This shaft carries a motor's torque past another motor, to the last joint of a robot's wrist. Positions run from its rear end, in mm.

- Rear gear: 0–10, bore 10.04, keyway 3 wide and 1.4 deep.
- Ball bearings 10 × 19 × 5 at 10–15 and 125–130. Their inner rings sit tight and must not move towards each other.
- Between them the shaft runs through a 15 mm bore.
- Front gear: 142–151, bore 8.03, keyway 2 wide and 1 deep, pitch diameter 18.
- Both gears are fitted after the bearings and must not creep.
- Peak torque 5 N·m, in both directions, at up to 3,200 rpm.
- Packed in grease for life, with no access later.
- 2,000 a year.

Bright 12 mm bar stays as it is between the bearings, with 1.5 mm of air round it in the bore. Only the ends are turned, and the shoulders left at 15 and 125 mm keep the bearings apart. Their seats are 10.01 mm, for a tight fit.

The front gear overhangs most. At 5 N·m its teeth push with 5 / 0.009 = 556 N, 19 mm from the bearing's middle. That bends the 10 mm section at about 110 MPa, reversing with every turn, so I take 42CrMo4.

The front end steps down to 8 mm, which gives that gear a shoulder. Its small key alone would be pressed at nearly 400 MPa at peak. Retaining compound in the 0.03 mm of play shares the load: spread over the whole bore, 5 N·m is only 5.5 MPa. It also stops creep.

Both keyseats have round ends and lie in one line, so they are milled in one setting.

CAD program (build123d, mm):

```python
"""Drive shaft, along z. Its rear end, from which the brief counts, lies at z = 492."""

import math
from collections import namedtuple
from build123d import *

LEAD = 0.5  # lead-in chamfer of seats and shaft ends
PIPE_THREADS = {9.728: "Rc1/8", 20.955: "G1/2"}  # ISO 7 and ISO 228
PLUG_THREAD, GLASS_THREAD = PIPE_THREADS
PITCH = {3: 0.5, 4: 0.7, 5: 0.8, 6: 1, 8: 1.25, 10: 1.5, 12: 1.75, 16: 2, 20: 2.5, PLUG_THREAD: 0.907, GLASS_THREAD: 1.814}
KEY = {8: (2, 1), 10: (3, 1.4), 12: (4, 1.8), 24: (8, 3.3)}  # DIN 6885: width, depth in the hub


def point(way, level, u, v):
    return Vector(*{"X": (level, u, v), "Y": (u, level, v), "Z": (u, v, level)}[way[1]])


def outward(way):
    return point(way, 1 if way[0] == "+" else -1, 0, 0)


def on(way, level, spots=((0, 0),)):
    """Places on a face, each with its z pointing out of it."""
    return [Location(Plane(point(way, level, u, v), x_dir=point(way, 0, 1, 0), z_dir=outward(way))) for u, v in spots]


def corners(spots, inset=0):
    """An anticlockwise polygon of (u, v, radius), its sides moved in by inset, as (start, middle, end) for each corner's arc."""
    arcs = []
    for k, (u, v, radius) in enumerate(spots):
        before, here, after = (complex(*spots[(k + step) % len(spots)][:2]) for step in (-1, 0, 1))
        come, go = (here - before) / abs(here - before), (after - here) / abs(after - here)
        turn = math.atan2((go / come).imag, (go / come).real)
        inward = 1j * (come + go) / abs(come + go)
        here += inward * inset / math.cos(turn / 2)
        radius = radius and max(radius - math.copysign(1, turn) * inset, 1)
        run = radius * abs(math.tan(turn / 2))
        arcs.append((here - come * run, here + inward * math.copysign(radius, turn) * (1 / math.cos(turn / 2) - 1), here + go * run))
    return arcs


def belt(discs, inset=0):
    """The anticlockwise outline round discs (u, v, radius); a negative radius is a hollow."""
    discs = [(complex(u, v), radius - inset) for u, v, radius in discs]
    normals = []
    for (a, ra), (b, rb) in zip(discs, discs[1:] + discs[:1]):
        lean = math.asin((ra - rb) / abs(b - a))
        normals.append(-1j * (b - a) / abs(b - a) * complex(math.cos(lean), math.sin(lean)))
    arcs = []
    for (centre, radius), come, go in zip(discs, normals[-1:] + normals, normals):
        turn = math.atan2((go / come).imag, (go / come).real)
        turn = turn % math.tau if radius > 0 else -(-turn % math.tau)
        arcs.append(tuple(centre + radius * come * complex(math.cos(turn * f), math.sin(turn * f)) for f in (0, 0.5, 1)))
    return arcs


def oblong(u0, v0, u1, v1, radius):
    return [(u0, v0, radius), (u1, v0, radius), (u1, v1, radius), (u0, v1, radius)]


def rim(way, level, outline):
    arcs = [[point(way, level, p.real, p.imag) for p in arc] for arc in outline]
    edges = []
    for arc, following in zip(arcs, arcs[1:] + arcs[:1]):
        if (arc[0] - arc[2]).length > 1e-6:
            edges.append(Edge.make_three_point_arc(*arc))
        edges.append(Edge.make_line(arc[2], following[0]))
    return Wire(edges)


def prism(way, start, end, outline):
    return Solid.extrude(Face(rim(way, start, outline)), point(way, end - start, 0, 0))


def rod(way, start, end, diameter, at=(0, 0), tip=None):
    plane = Plane(point(way, start, *at), x_dir=point(way, 0, 1, 0), z_dir=point(way, end - start, 0, 0))
    return Solid.make_cylinder(diameter / 2, abs(end - start), plane) if tip is None else Solid.make_cone(diameter / 2, tip / 2, abs(end - start), plane)


def section(profile):
    """The half section of a round piece, from (diameter, z) or (diameter, z, radius), in the XZ plane."""
    return Face(rim("+Y", 0, corners([(p[0] / 2, p[1], p[2] if len(p) > 2 else 0) for p in profile])))


def chamfered(profile, size=LEAD):
    """An anticlockwise turned profile of (diameter, z) with its square outside edges broken; those beside a short face, as at this shaft's steps, stay sharp."""
    broken = []
    for k, spot in enumerate(profile):
        before, here, after = (complex(profile[(k + step) % len(profile)][0] / 2, profile[(k + step) % len(profile)][1]) for step in (-1, 0, 1))
        come, go = (here - before) / abs(here - before), (after - here) / abs(after - here)
        if spot[0] > 7 and (go / come).imag > 0.99 and min(abs(here - before), abs(after - here)) > 2.4 * size:
            broken += [(round(2 * p.real, 4), round(p.imag, 4)) for p in (here - come * size, here + go * size)]
        else:
            broken.append(spot)
    return broken


Cut = namedtuple("Cut", "kind note way level depth size spots above frame", defaults=(((0, 0),), 0, Location()))


def tap_drill(thread, depth):
    """Diameter and depth of the hole under a thread."""
    core = thread - PITCH[thread]
    return round(core + 0.001, 1) if core < 13 else round(2 * core) / 2, depth + 3 * PITCH[thread]


def removed(cut):
    """The room that one feature takes."""
    top = cut.level + cut.above * (1 if cut.way[0] == "+" else -1)
    if cut.kind in ("face", "pocket"):
        return [prism(cut.way, cut.level, top, cut.size or corners(oblong(-1200, -1200, 1200, 1200, 0))).moved(cut.frame)]
    if cut.kind == "spigot":
        return [rod(cut.way, cut.level, top, 400).cut(rod(cut.way, cut.level, top, cut.size, cut.spots[0]))]
    if cut.kind == "tap":
        core, deep = tap_drill(cut.size, cut.depth)
        profile = [(0, -deep), (core, -deep), (core, -cut.depth), (cut.size, -cut.depth), (cut.size, cut.above), (0, cut.above)]
    elif cut.kind == "lead":
        profile = [(0, -LEAD), (cut.size, -LEAD), (cut.size + 2 * LEAD, 0), (0, 0)]
    elif cut.kind == "seat":
        profile = [(0, -cut.depth), (cut.size, -cut.depth), (cut.size, -LEAD), (cut.size + 2 * LEAD, 0), (0, 0)]
    else:
        profile = [(0, -cut.depth), (cut.size, -cut.depth), (cut.size, cut.above), (0, cut.above)]
    tool = Solid.revolve(section(profile), 360, Axis.Z)
    return [tool.moved(cut.frame * place) for place in on(cut.way, cut.level, cut.spots)]


def machine(cuts):
    """Takes the features off the piece that is being built: faces and pockets, then bores, then holes."""
    for cut in cuts:
        if cut.kind in ("face", "spigot"):
            add(removed(cut), mode=Mode.SUBTRACT)
    for kinds in (("pocket",), ("recess", "seat"), ("drill", "ream", "tap", "lead")):
        if rooms := [room for cut in cuts if cut.kind in kinds for room in removed(cut)]:
            add(rooms, mode=Mode.SUBTRACT)


CASE_BACK = 622
WRIST_GEARS_AT = 635
REAR_GEARS_AT = 492
BRACKET_FLOOR = 502


def turned(profile, cuts=()):
    with BuildPart() as part:
        revolve(section(chamfered(profile)), Axis.Z)
        machine(cuts)
    return part.part


DRIVE_SHAFT = [(0, REAR_GEARS_AT), (10.01, REAR_GEARS_AT), (10.01, BRACKET_FLOOR + 5), (12, BRACKET_FLOOR + 5), (12, CASE_BACK - 5), (10.01, CASE_BACK - 5), (10.01, WRIST_GEARS_AT - 1), (8, WRIST_GEARS_AT - 1),
               (8, WRIST_GEARS_AT + 8), (0, WRIST_GEARS_AT + 8)]
SHAFT_KEYS = [(10, REAR_GEARS_AT + 5, 7), (8, WRIST_GEARS_AT + 3.5, 6)]  # shaft, middle, length
DRIVE_SHAFT_CUTS = [Cut("keyseat", "keyseat", "+X", d / 2, KEY[d][0] * 0.6, (KEY[d][0], length), [(0, z)]) for d, z, length in SHAFT_KEYS]


def key_outline(width, length, z):
    return belt([(0, z - (length - width) / 2, width / 2), (0, z + (length - width) / 2, width / 2)])


with BuildPart() as shaft:
    add(turned(DRIVE_SHAFT))
    for cut in DRIVE_SHAFT_CUTS:
        add(prism("+X", cut.level - cut.depth, cut.level + 1, key_outline(*cut.size, cut.spots[0][1])), mode=Mode.SUBTRACT)

result = shaft.part
```
